On the rear deck of a pool robot, one piece must duct the pump's jet upward, hold down the carrying handle and carry the lid's hinge. Taking x across and y rearward from the robot's centre and z from the tips of the unbent brushes, its neighbours are a deck that falls from z 282 at y 69 to 255 at y 159, with a 78 mm opening about x 0, y 114 for the duct, and holes for 3.5 × 13 mm screws from below at (±86, 85) and (±84, 132), each in a socket 7.8 mm across and 4 mm deep; a 68 mm impeller on the axis x 0, y 114, with blades between z 252 and 263; a snap-in grille 71.6 mm across at z 289 to 295, with clips 12 mm long; 15 mm handle trunnions on y 85, z 272, from x ±98 outward, with 16 mm friction rings at x ±103; 4 mm lid pins on y 60, z 297, from x ±83 to ±99, through lid knuckles that end at x ±92; and a 10 mm cord neck through the rear at x −58, z 262.5. The handle lifts 120 N, in sun and chlorinated water, and 30,000 are made yearly.

The piece lies in the sun, so it is injection moulded in ASA, with a 2.5 mm skin. Making the duct part of the cover saves a separate ring and fixes its bore to the same piece as the grille. The bore tapers from 72 mm, which leaves 1.7 to 1.9 mm at the blade tips. Above them it steps in to a 69 mm ledge: the grille rests on top and its clips catch underneath.

A lift pulls each trunnion upward with 60 N. Round notches, open downward, take it. The front screw bosses stand at x ±86, 17 to 23 mm inboard of the places where the notches bear on the trunnions, so the load reaches the deck by a short way. Pads at x ±103 squeeze the friction rings by about 0.35 mm.

The lid pins press into two lugs, each tied back to the cover's front by a web. The notch for the cord's neck also opens downward, so the cover drops over a finished cord.

The model, in build123d:

```python
"""Pump cover."""

import math
from functools import cache
from build123d import *

UP = (0, 0, 1)
SIDES = (1, -1)
DRAFT = 0.6  # bosses, ribs and bores
WALL_DRAFT = 1
SKIN = 2.5  # covers and lid
SKIN_COVE = 1.2
BOSS_COVE = 1
RIB_COVE = 0.6
SHUT_OFF = 3.5  # the lean of windows and notches in which the mould's halves shut on each other
MID = dict(d=3.5, length=13, pilot=2.8, clear=3.9, boss=7.4)
DECK_LINE = ((-161, 230.5), (53, 290.5), (167.5, 252.5), 155)
HINGE_Y = 60
HINGE_Z = 297
HINGE_X = 92
KNUCKLE_R = 5.5
HINGE_LUG = 4
HINGE_PIN_D = 4
PIVOT_Y = 85
PIVOT_Z = 272
TRUNNION_D = 15
TRUNNION_X = 98
FRICTION_X = 103
PUMP_Y, OUTLET_D, OUTLET_Z = 114, 77, 295
HOOD_X, HOOD_FRONT, HOOD_REAR, HOOD_R = 111, 69, 159, 38
HOOD_LINE = ((40, 294), (95, 294), (159, 273), 40)
HOOD_SCREWS = [(s * x, y) for s in SIDES for x, y in ((86, PIVOT_Y), (84, 132))]
HOOD_SEAT = 4
DUCT_BORE, DUCT_Z, LEDGE_BORE, LEDGE_Z, GRILLE_Z = 72, 245, 69, 277, 289
CORD_X = -58
CORD_Z = 262.5
RELIEF_NECK = 10


def slope(degrees):
    return math.tan(math.radians(degrees))


def polar(r, degrees, about=(0, 0)):
    return about[0] + r * math.cos(math.radians(degrees)), about[1] + r * math.sin(math.radians(degrees))


def level(line, y):
    """The height of a line at y."""
    (y0, z0), (y1, z1), (y2, z2), r = line
    a, b = math.atan2(z1 - z0, y1 - y0), math.atan2(z2 - z1, y2 - y1)
    t = r * math.tan((a - b) / 2)
    if not y1 - t * math.cos(a) < y < y1 + t * math.cos(b):
        return z1 + (y - y1) * math.tan(a if y < y1 else b)
    cy, cz = y1 - t * math.cos(a) + r * math.sin(a), z1 - t * math.sin(a) - r * math.cos(a)
    return cz + math.sqrt(r * r - (y - cy) ** 2)


def cone(at, way, d, length, draft=DRAFT):
    """A boss or a core pin, d across at its foot, that narrows along its way."""
    plane = Plane(at, z_dir=way)
    return Solid.make_cone(d / 2, d / 2 - length * slope(draft), length, plane) if draft else Solid.make_cylinder(d / 2, length, plane)


def rod(at, way, d, length):
    return cone(at, way, d, length, 0)


def between(*sections):
    """A straight loft through rectangles (z, x0, x1, y0, y1, corner radius)."""
    with BuildPart() as part:
        for z, x0, x1, y0, y1, r in sections:
            with BuildSketch(Plane(((x0 + x1) / 2, (y0 + y1) / 2, z))):
                RectangleRounded(x1 - x0, y1 - y0, r) if r else Rectangle(x1 - x0, y1 - y0)
        loft(ruled=True)
    return part.part


def pad(xs, ys, zs, r=0, draft=DRAFT):
    """A rib, pad or pocket that has these sizes at the first z and narrows toward the second."""
    lean, (x0, x1), (y0, y1) = abs(zs[1] - zs[0]) * slope(draft), sorted(xs), sorted(ys)
    return between((zs[0], x0, x1, y0, y1, r), (zs[1], x0 + lean, x1 - lean, y0 + lean, y1 - lean, r and r - lean))


def around(middle, size):
    return middle - size / 2, middle + size / 2


def turned(*points):
    """A polygon of (r, z) points, revolved about z."""
    with BuildPart() as part:
        with BuildSketch(Plane.XZ):
            Polygon(*points, align=None)
        revolve(axis=Axis.Z)
    return part.part


def trough(y, z, r, xs, angles=(89, 91), reach=60):
    """A round seat along x whose two flanks run out at these angles from +y."""
    low, high = angles
    a, b = polar(r, low - 90, (y, z)), polar(r, high + 90, (y, z))
    with BuildPart() as part:
        with BuildSketch(Plane.YZ.offset(min(xs))):
            with BuildLine():
                ThreePointArc(a, polar(r, (low + high) / 2 + 180, (y, z)), b)
                Polyline(b, polar(reach, high, b), polar(reach, low, a), a)
            make_face()
        extrude(amount=abs(xs[1] - xs[0]), dir=(1, 0, 0))
    return part.part


def lug(x, y, z, r, thick, foot):
    """An upright ear about an axis along x, with draft on all sides, down to the height foot."""
    with BuildPart() as part:
        add(trough(y, z, r, around(x, 2 * thick), (269, 271)))
        add(pad(around(x, thick), around(y, 4 * r), (foot, z + r + 1)), mode=Mode.INTERSECT)
    return part.part


def sharp_edges(shape, inside=True):
    """The edges along which two faces meet in an inside corner, or else in an outside one."""
    sides = {}
    for face in shape.faces():
        for edge in face.edges():
            sides.setdefault(edge, []).append((face.normal_at(edge @ 0.5), edge % 0.5))
    turns = {edge: pair[0][0].cross(pair[1][0]).dot(pair[0][1]) for edge, pair in sides.items() if len(pair) == 2}
    return ShapeList(edge for edge, turn in turns.items() if (-turn if inside else turn) > 0.5)


def roots(part):
    """The inside corners that a builder's last feature has made."""
    new = part.edges(Select.LAST)
    return ShapeList(edge for edge in sharp_edges(part.part) if edge in new)


@cache
def under(line, lift=0):
    """All that lies below a line."""
    with BuildPart() as part:
        with BuildSketch(Plane.YZ) as profile:
            Polygon((-300, -100), (300, -100), (300, level(line, 300) + lift), (line[1][0], line[1][1] + lift), (-300, level(line, -300) + lift), align=None)
            fillet(profile.vertices().sort_by(Axis.X)[2], line[3])
        extrude(amount=300, both=True)
    return part.part


def crowned(flanks, top, r):
    """Flanks cut off by a top, with the edge between them rounded."""
    with BuildPart() as part:
        add(flanks)
        add(top, mode=Mode.INTERSECT)
        if r:
            crown = [f for f in part.faces() if f.normal_at().Z > 0.9]
            fillet([e for f in crown for e in f.edges() if sum(e in g.edges() for g in crown) == 1], r)
    return part.part


def hood_seat_z(y):
    return level(DECK_LINE, y) - HOOD_SEAT


@cache
def hood_body(inset=0):
    with BuildPart() as flanks:
        with BuildSketch(Plane.XY.offset(240 - inset)) as plan:
            with Locations((0, (HOOD_FRONT + HOOD_REAR) / 2)):
                Rectangle(2 * (HOOD_X - inset) + 0.6, HOOD_REAR - HOOD_FRONT - 2 * inset + 0.6)
            fillet(plan.vertices().group_by(Axis.Y)[-1], HOOD_R - inset)
            fillet(plan.vertices().group_by(Axis.Y)[0], 7 - inset)
        extrude(amount=60, taper=WALL_DRAFT)
    return crowned(flanks.part, under(HOOD_LINE, -inset), 3.5 - inset)


def cord_notch(inset=0):
    return Pos(CORD_X, HOOD_REAR, 0) * Rot(0, 0, 90) * trough(0, CORD_Z, RELIEF_NECK / 2 - inset, (-5, 5), (270 - SHUT_OFF, 270 + SHUT_OFF))


def trunnion_notch(side):
    return trough(PIVOT_Y, PIVOT_Z, TRUNNION_D / 2 + 0.15, (side * TRUNNION_X, side * (HOOD_X + 2)), (269, 271))


def hood_pin_hole(side):
    return rod((side * (HINGE_X - 1), HINGE_Y, HINGE_Z), (side, 0, 0), HINGE_PIN_D - 0.08, HINGE_LUG + 4)


@cache
def make_pump_cover():
    r, lean = OUTLET_D / 2, slope(WALL_DRAFT)
    with BuildPart() as part:
        add(hood_body())
        add(hood_body(SKIN), mode=Mode.SUBTRACT)
        for s in SIDES:
            x = s * (HINGE_X + 0.4 + HINGE_LUG / 2)
            add(lug(x, HINGE_Y, HINGE_Z, KNUCKLE_R, HINGE_LUG, 280))
            add(pad(around(x, HINGE_LUG), (HINGE_Y, HOOD_FRONT + 2), (280, HOOD_LINE[0][1] - 2)))
        add(under(DECK_LINE), mode=Mode.SUBTRACT)
        add([pad(around(s * FRICTION_X, 3.8), around(PIVOT_Y, TRUNNION_D + 0.2), (HOOD_LINE[0][1] - 1.5, PIVOT_Z + 4.5)) for s in SIDES])  # these squeeze the handle's friction rings
        fillet(roots(part), RIB_COVE)
        add([cone((x, y, hood_seat_z(y)), UP, MID["boss"], OUTLET_Z - hood_seat_z(y), -DRAFT) & under(HOOD_LINE, -1) for x, y in HOOD_SCREWS])
        fillet(roots(part), BOSS_COVE)
        add(cone((0, PUMP_Y, DUCT_Z), UP, OUTLET_D - 0.8, OUTLET_Z - DUCT_Z, -WALL_DRAFT) & under(HOOD_LINE, -1))
        fillet(roots(part), SKIN_COVE)
        add(Pos(0, PUMP_Y) * turned((0, LEDGE_Z - 10), (r + 0.2, LEDGE_Z - 10), (r - 0.1, OUTLET_Z - 0.3), (r - 0.4, OUTLET_Z), (0, OUTLET_Z)) - under(HOOD_LINE, -1.5))
        fillet(roots(part), RIB_COVE)
        with Locations((0, PUMP_Y, 0)):
            bore, ledge = DUCT_BORE / 2, LEDGE_BORE / 2
            add(turned((0, DUCT_Z), (bore + 0.6, DUCT_Z), (bore, DUCT_Z + 2), (bore - (LEDGE_Z - DUCT_Z) * lean, LEDGE_Z), (ledge, LEDGE_Z), (ledge + 0.1, GRILLE_Z), (bore, GRILLE_Z), (bore + 0.1, OUTLET_Z), (0, OUTLET_Z)), mode=Mode.SUBTRACT)
        holes = [cone((x, y, hood_seat_z(y)), UP, MID["pilot"] + 0.1, level(HOOD_LINE, y) - SKIN - 0.5 - hood_seat_z(y)) for x, y in HOOD_SCREWS]
        holes += [hood_pin_hole(s) for s in SIDES]
        holes += [cord_notch(), *(trunnion_notch(s) for s in SIDES)]
        add(holes, mode=Mode.SUBTRACT)
    return part.part


result = make_pump_cover()
```
